The palm of a left prosthetic hand is a hollow dome. This part closes its open side and backs a 2 mm foam pad of the same outline, against which objects are held.

Coordinates in mm from the middle of the wrist's axis: x toward the fingers, y toward the thumb.
- The palm has four plain holes, 3.3 mm across and 10.5 mm deep, at (20, 29), (20, −29), (75, 18) and (69, −14). Nothing may stand proud under the pad.
- The hollow is up to 74 mm wide; the palm's sides lie at y = −41.5 and 42.5.
- The forearm begins behind x = 10.
- Bent fingers reach back to x = 87 for y from 1.5 to 34.5, 82 from −16.5 to −1.5, and 74.5 from −34.5 to −19.5.
- The closing thumb sweeps a corner at (48, 33), with sides toward (60, 44) and (41, 41).
- Load: 75 N, spread.
- It comes off for repairs. 30 a year.

The moving digits draw most of the outline. The front edge steps back from index to little finger, and a V-shaped notch lets the thumb through. Elsewhere the plate runs out to the palm's sides, so that it rests on their walls.

Countersunk M4 × 12 screws form their threads in the palm's holes. The plate is 3 mm thick, which sinks heads 7.5 mm across and leaves 9 mm of each screw in the palm; heads of 8.4 mm, as in ISO 7046, would stand 0.45 mm proud. Twenty hexagonal openings, 9 mm across flats with 3 mm webs, take out up to 5 g. At the most stressed line, near the middle, about 38 mm of width remains. Treated as a strip across the hollow, it bends with 75 × 74 / 8 = 690 N mm, or 12 MPa, which PLA bears in the plane of its layers.

So it is printed flat, countersinks upward, without support. Screws rather than glue let it come off for repairs.

The part in build123d (millimetres):

```python
"""Left palm plate.

The numbers below have y toward the thumb. The finished plate is their mirror image: its thumb side lies toward -y.
The pad's face, with the countersinks, is at z = 0, and the face against the palm at z = 3.
"""

import functools
from build123d import *

PALM_REAR = 10
PLATE_T = 3
PLATE_OUTLINE = ((PALM_REAR, -37), (36, -41.5), (58, -41.5), (71, -36), (68, -25), (77, -16), (75, -8), (83.5, 1), (82, 9), (86, 19), (83, 35), (68, 42),
                 (60, 42.5), (47, 30), (37, 40.5), (PALM_REAR, 37))  # cut back for the full travel of thumb and fingers
MESH_AT, MESH_PITCH, MESH_WEB = (44, 0), 12, 3
PALM_SCREWS = ((20, 29), (20, -29), (75, 18), (69, -14))
PALM_SCREW_D = 4
PALM_SCREW_HEAD = 7.5


def outline(points, radius=0):
    """A closed polygon, drawn anticlockwise so that it faces up."""
    turning = sum(a[0] * b[1] - b[0] * a[1] for a, b in zip(points, (*points[1:], points[0])))
    face = Face(Wire.make_polygon(points if turning > 0 else points[::-1]))
    return face.fillet_2d(radius, face.vertices()) if radius else face


@functools.cache
def make_right_palm_plate():
    with BuildPart() as plate:
        with BuildSketch():
            add(outline(PLATE_OUTLINE, 3))
            with Locations(MESH_AT):
                with HexLocations(MESH_PITCH / 2, 4, 5):
                    RegularPolygon((MESH_PITCH - MESH_WEB) / 2, 6, major_radius=False, mode=Mode.SUBTRACT)
        extrude(amount=PLATE_T)
        with Locations(*[Location((x, y, 0), (180, 0, 0)) for x, y in PALM_SCREWS]):
            CounterSinkHole(PALM_SCREW_D / 2 + 0.25, PALM_SCREW_HEAD / 2, counter_sink_angle=90)
    return plate.part


part = make_right_palm_plate()

with BuildPart() as left:
    mirror(part, about=Plane.XZ)

result = left.part
```
